A servo motor turns a robot on its base through this pinion, which drives a ring-shaped gear of 83 teeth, module 3, 20° pressure angle, at a centre distance of 150 mm. Measured down from the motor's flange, that gear's teeth lie from 39 to 63 mm, and a reducer begins at 66 mm. The motor's hollow shaft ends 12 mm below the flange; it is 38 mm outside, with a 24 mm bore 37 mm deep. Motor and pinion go in together through a 68 mm opening. The pinion carries up to 70 Nm in both directions at 3,500 rpm, in oil, and 400 are needed a year.

The centre distance fixes the teeth: 2 × 150 / 3 − 83 = 17, just enough to avoid undercut without shifting the profile. The tip is then 57 mm across and passes the 68 mm opening.

It is one piece of 16MnCr5, turned, hobbed and case-hardened, so the flanks are hard and the core stays tough. The teeth are 26 mm long and overlap the mating gear by 1 mm at each end. They stop 2 mm short of the reducer.

Above them the shaft narrows to 36 mm. That is below the 43.5 mm root, so the hob runs out freely, and the step rests on the end of the motor's shaft.

A 35 mm shank is pressed into the bore with 0.03 mm of interference. That gives about 77 MPa, and a grip of 0.12 × 77 × π × 24² × 35 / 2 = 290 Nm, four times the load. It needs no key. Hardening can distort the shank by as much as that 0.03 mm, so the shank is ground to size afterwards.

The part in FreeCAD (millimetres):

```python
"""Axis 1 pinion."""

import math
import FreeCAD as App
import Part
from FreeCAD import Vector

PRESS = 0.03  # onto the shaft of a press fit


def polar(r, angle):
    return Vector(r * math.cos(math.radians(angle)), r * math.sin(math.radians(angle)), 0)


def tooth_gaps(module, teeth, backlash, low, high):
    """What the hob takes from a blank: 20 degree involute teeth, the first one on +X."""
    pressure = math.radians(20)
    base = module * teeth / 2 * math.cos(pressure)
    involute = lambda angle: math.tan(angle) - angle
    half = lambda r: math.degrees((math.pi / 2 - backlash / module) / teeth + involute(pressure) - involute(math.acos(base / r)))
    tip = module * (teeth + 2)
    root, top = (tip - 4.5 * module) / 2, tip / 2 + 0.1
    middle = 0.55 * base + 0.45 * top
    edges = []
    for k in range(teeth):
        here, ahead = 360 * k / teeth, 360 * (k + 1) / teeth
        right = [polar(r, here - half(r)) for r in (base, middle, top)]
        left = [polar(r, here + half(r)) for r in (top, middle, base)]
        right_foot, left_foot = polar(root, here - half(base)), polar(root, here + half(base))
        edges += [
            Part.LineSegment(right_foot, right[0]).toShape(),
            Part.Arc(*right).toShape(),
            Part.LineSegment(right[2], left[0]).toShape(),
            Part.Arc(*left).toShape(),
            Part.LineSegment(left[2], left_foot).toShape(),
            Part.LineSegment(left_foot, polar(root, ahead - half(base))).toShape(),
        ]
    outline = Part.Face(Part.Wire(edges))
    outline.translate(Vector(0, 0, low))
    ring = Part.makeCylinder(top + 1, high - low, Vector(0, 0, low))
    return ring.cut(outline.extrude(Vector(0, 0, high - low)))


MOTOR_NOSE, SHANK_LENGTH = 12, 35
MODULE, TEETH, BACKLASH = 3, 17, 0.06
LOW, HIGH = -64, -38  # the toothed face
LEAD = 0.5  # on each outer corner

tip = MODULE * (TEETH + 2) / 2
shaft = 36 / 2
shank = (24 + PRESS) / 2
end = SHANK_LENGTH - MOTOR_NOSE

section = [
    (0, LOW),
    (tip - LEAD, LOW),
    (tip, LOW + LEAD),
    (tip, HIGH - LEAD),
    (tip - LEAD, HIGH),
    (shaft, HIGH),
    (shaft, -MOTOR_NOSE - LEAD),
    (shaft - LEAD, -MOTOR_NOSE),
    (shank, -MOTOR_NOSE),
    (shank, end - LEAD),
    (shank - LEAD, end),
    (0, end),
    (0, LOW),
]

# The half section lies on -X, in a tooth gap, so that the seam crosses no tooth
profile = Part.Face(Part.makePolygon([Vector(-r, 0, z) for r, z in section]))
pinion = profile.revolve(Vector(0, 0, 0), Vector(0, 0, 1), 360)
pinion = pinion.cut(tooth_gaps(MODULE, TEETH, BACKLASH, LOW, HIGH))

result = pinion
Part.show(result)
```
